Please design the upper step of the plinth for a display microscope. It lies between a PVC slab and the stand's cast foot, and visitors see most of its top face.

Positions are from the optical axis, y to the back. The slab is 800 mm square, centred at (0, −18). The foot covers y = −251 to 220 and is up to 184 mm wide. It is hollow and bears on a 7 mm rim and four 13 mm bosses at (±48, −105) and (±58, 150). An M6 screw comes up through the slab into each boss and clamps all three parts together. PVC creeps under lasting pressure, so the bosses must not bear on it directly.

Expect wiping with water and 70% ethanol, and 20 to 40 °C. Yearly need: 200.

The plate has to spread the clamping force of four small bosses before it reaches the PVC. A 13 mm boss round a 6.6 mm hole bears on about 100 mm². Through 4 mm of metal the force spreads at roughly 45° to a 21 mm circle, or about 310 mm², so the pressure on the slab falls to a third.

It is 660 mm square and centred on the slab, which leaves an even 70 mm border as the lower step. The foot stands wholly on it, with 92 mm to spare behind and 97 mm in front.

A flat part of one thickness suits laser cutting from 5052 sheet, and 200 a year needs no tool. Aluminium does not rust where wiping wears the paint. The four 6.6 mm holes let the M6 screws pass freely, so the foot's threads alone set the position. The corners have a 4 mm radius, since hands reach them.

The part in build123d (millimetres):

```python
"""Plinth plate."""

from build123d import *

CLEAR = {2: 2.4, 2.5: 2.9, 3: 3.4, 4: 4.5, 5: 5.5, 6: 6.6}
CUT, FLIP = Mode.SUBTRACT, Rot(180, 0, 0)
SLAB_T = 30
SHEET = 660
SHEET_T = 4
PLINTH_Y = -18
SOLE = SLAB_T + SHEET_T
PLINTH_SCREWS = [Pos(s * x, y, 8) * FLIP for x, y in ((48, -105), (58, 150)) for s in (-1, 1)]


def block(xs, ys, zs, r=0, at=Pos(), mode=Mode.ADD):
    """A box with rounded upright edges; a side is a range, or a width about 0."""
    (x0, x1), (y0, y1) = (sorted(v) if isinstance(v, tuple) else (-v / 2, v / 2) for v in (xs, ys))
    with BuildSketch(Plane(at * Pos((x0 + x1) / 2, (y0 + y1) / 2, zs[0]))) as plan:
        RectangleRounded(x1 - x0, y1 - y0, r) if r else Rectangle(x1 - x0, y1 - y0)
    extrude(plan.sketch, zs[1] - zs[0], mode=mode)


def rounds(places, d, z0, z1, mode=Mode.ADD):
    with Locations(*[place * Pos(0, 0, (z0 + z1) / 2) for place in places]):
        Cylinder(d / 2, abs(z1 - z0), mode=mode)


def holes(places, d, z0, z1):
    rounds(places, d, z0, z1, CUT)


with BuildPart() as part:
    block(SHEET, SHEET, (SLAB_T, SOLE), 4, Pos(0, PLINTH_Y))
    holes(PLINTH_SCREWS, CLEAR[6], 0, -SOLE)

result = part.part
```
